The mains cord of a power supply, up to 7.5 mm thick, must not unplug when someone tugs it with 50 N. This part sits on the pull handle under the plug and holds the cord; staff thread it in by hand. Where the cord doubles back it can load one point with 100 N.

In mm, x is right of the module's centre, y behind its face, z above its underside. The handle is steel, 1.5 thick, top at z 1.5, with an upturned front edge, its inner face at y −36.7 and its top at z 4.5. It has four holes, 3.7 in diameter and countersunk to 5.4 below, at (−11.6, −27.6), (−3, −27.6), (−29.3, −24.2) and (14.7, −24.2). The underside must stay flush. A finger opening spans x −31.3 to 16.7 and y −20 to −6.4; keep it free. The plug's body is 27 wide, centred at x 15.3, and its bottom is at z 10.9. The place is indoors, up to 45 °C, but the module blows its cooling air out through the face and over this part, at up to 60 °C. Yearly need: 100,000.

Three hooks facing alternate ways hold a woven cord by its own bends, with no moving piece. The outer two open to the front, the middle one to the rear.

Height is the tight size. The right hook lies under the plug, so both outer hooks stop at z 10.8, 0.1 mm below it. Ahead of their pegs the rooms are open down to the handle, which gives the cord its 7.5 mm. The cord comes in between the top of the handle's front edge and the roofs of the outer hooks. If these roofs ran to the hooks' front, at y −32.3, the way in would be √(4.4² + 4.7²) = 6.4 mm, and the thickest cord would have to be squeezed by 1.1 mm. So both roofs stop at y −30.6, which opens the way to √(6.1² + 4.65²) = 7.7 mm. Pushed back against the step in the floor, the thickest cord has its crown at y −29.2, so the roofs still reach 1.4 mm past it. The middle hook is clear of the plug and rises to z 13.

I mould it in flame-retardant PC-ABS. The rooms are drafted 1° along y, so one slide to the front and one to the rear form them; the outside has 2.5° of draft.

Four pegs of 3.5 mm pass through the handle and are heat-staked into the countersinks, flush below. They stand under the hooks, where the load enters. If one peg took the full 100 N, its shear would be 100 / 9.6 = 10 MPa. Two low arms run back beside the finger opening.

The model, in CadQuery:

```python
"""Cord clip."""

from math import cos, pi, radians, sin, tan
import cadquery as cq

TRAY_T = 1.5
GRIP_FRONT = -20
CLIP_X, CLIP_W, CLIP_FRONT, CLIP_WALL, CLIP_H, CLIP_DRAFT = -7.3, 53, -32.6, 1.6, 11.5, 2.5
HOOD_H, HOOD_ROOF = 9.3, 10.6  # the roofs stop short of the front, to let the cord in past the tray's rim
HOOD_W, HOOD_FLOOR, HOOK_W, CHEEK_FOOT, CHEEK_ANGLE = 9, 6.2, 10.8, 5, 52
ARM_W, ARM_H, ARM_END = 2.6, 2.4, -10.5
PEG_D, PEG_HOLE, PEG_HEAD = 3.5, 3.7, 5.4
PEGS = [(CLIP_X + side * x, y) for side in (-1, 1) for x, y in ((4.3, CLIP_FRONT + CHEEK_FOOT), (22, GRIP_FRONT - 4.2))]  # under cheeks and hoods


def flared(origin, width, height, run, radius=0):
    """A room that widens by 1 degree along its run, to the front if run is positive, else to the rear."""
    flare = abs(run) * tan(radians(1))
    near = cq.Sketch().rect(width, height)
    far = cq.Sketch().rect(width + 2 * flare, height + 2 * flare)
    if radius:
        near = near.vertices().fillet(radius)
        far = far.vertices().fillet(radius + flare)
    return (
        cq.Workplane("XZ", origin=origin)
        .placeSketch(near, far.moved(cq.Location(cq.Vector(0, 0, run))))
        .loft(ruled=True)
    )


def clip_rooms():
    """The rooms for a cord of 7.5: under the two hoods, open to the front and to the tray, and under the hook, open to the rear."""
    floor, low, high = TRAY_T + CLIP_WALL, HOOD_H - 2 * CLIP_WALL - 0.2, CLIP_H - 2 * CLIP_WALL - 0.4
    pair = CLIP_W - 2 * ARM_W - HOOD_W
    hoods = cq.Workplane("XY")
    for x in (CLIP_X - pair / 2, CLIP_X + pair / 2):
        hood = flared((x, GRIP_FRONT - CLIP_WALL - 0.6, floor + low / 2), HOOD_W, low, 30, 0.6).union(
            flared((x, GRIP_FRONT - HOOD_FLOOR, floor), HOOD_W + 0.3, 3 * CLIP_WALL, 26)
        ).union(
            flared((x, GRIP_FRONT - HOOD_ROOF, TRAY_T + HOOD_H), HOOD_W + 0.5, 4 * CLIP_WALL, 10)  # way in
        )
        hoods = hoods.add(hood)
    hoods = hoods.combine()

    slope = cq.Plane(
        origin=(0, CLIP_FRONT + CHEEK_FOOT, TRAY_T),
        xDir=(1, 0, 0),
        normal=(0, -sin(radians(CHEEK_ANGLE)), cos(radians(CHEEK_ANGLE))),
    )
    hook = (
        flared((CLIP_X, CLIP_FRONT + CHEEK_FOOT - 1, floor + high / 2), HOOK_W + 2, high, -40)
        .cut(cq.Workplane(slope).rect(100, 100).extrude(50))
        .union(
            flared(
                (CLIP_X, CLIP_FRONT + CLIP_WALL + 0.6, floor + high / 2),
                HOOK_W - 2 * CLIP_WALL - 1.2, high, -40, 0.6,
            )
        )
    )
    return hoods, hook


staked = True

depth = GRIP_FRONT - CLIP_FRONT
base = cq.Workplane("XY", origin=(CLIP_X, CLIP_FRONT + depth / 2, TRAY_T))

hoods = (
    base.rarray(CLIP_W - HOOD_W, 1, 2, 1)
    .rect(HOOD_W, depth)
    .extrude(HOOD_H, taper=CLIP_DRAFT)
    .edges(">Z").edges(">Y").fillet(2.5)  # backs of the hoods
    .edges("|Y").edges(">Z").fillet(0.8)
)
hook = (
    cq.Workplane("XY", origin=(CLIP_X, CLIP_FRONT + depth / 2, TRAY_T))
    .rect(HOOK_W, depth)
    .extrude(CLIP_H, taper=CLIP_DRAFT)
    .edges(">Z").edges("<Y").fillet(2.5)  # brow of the hook
    .edges(">Z").edges("|Y or >Y").fillet(0.8)
)
plate = (
    cq.Workplane("XY", origin=(CLIP_X, CLIP_FRONT + depth / 2, TRAY_T))
    .rect(CLIP_W - HOOD_W, depth)
    .extrude(CLIP_WALL, taper=CLIP_DRAFT)
)
arms = (  # arms along the finger opening
    cq.Workplane("XY", origin=(CLIP_X, (GRIP_FRONT - 1 + ARM_END) / 2, TRAY_T))
    .rarray(CLIP_W - ARM_W, 1, 2, 1)
    .rect(ARM_W - 0.3, ARM_END - GRIP_FRONT + 1)
    .extrude(ARM_H, taper=CLIP_DRAFT)
)
clip = plate.union(hoods).union(hook).union(arms)
for room in clip_rooms():
    clip = clip.cut(room)

seat = (PEG_HEAD - PEG_HOLE) / 2
head = cq.Solid.makeCone(PEG_HEAD / 2, PEG_HOLE / 2, seat)
peg_length = TRAY_T if staked else TRAY_T - seat + head.Volume() / (pi * PEG_D ** 2 / 4)
clip = clip.union(
    cq.Workplane("XY", origin=(0, 0, TRAY_T)).pushPoints(PEGS).circle(PEG_D / 2).extrude(-peg_length)
)
if staked:
    for x, y in PEGS:
        clip = clip.union(cq.Workplane(obj=head.moved(cq.Location(cq.Vector(x, y, 0)))))

result = clip
```
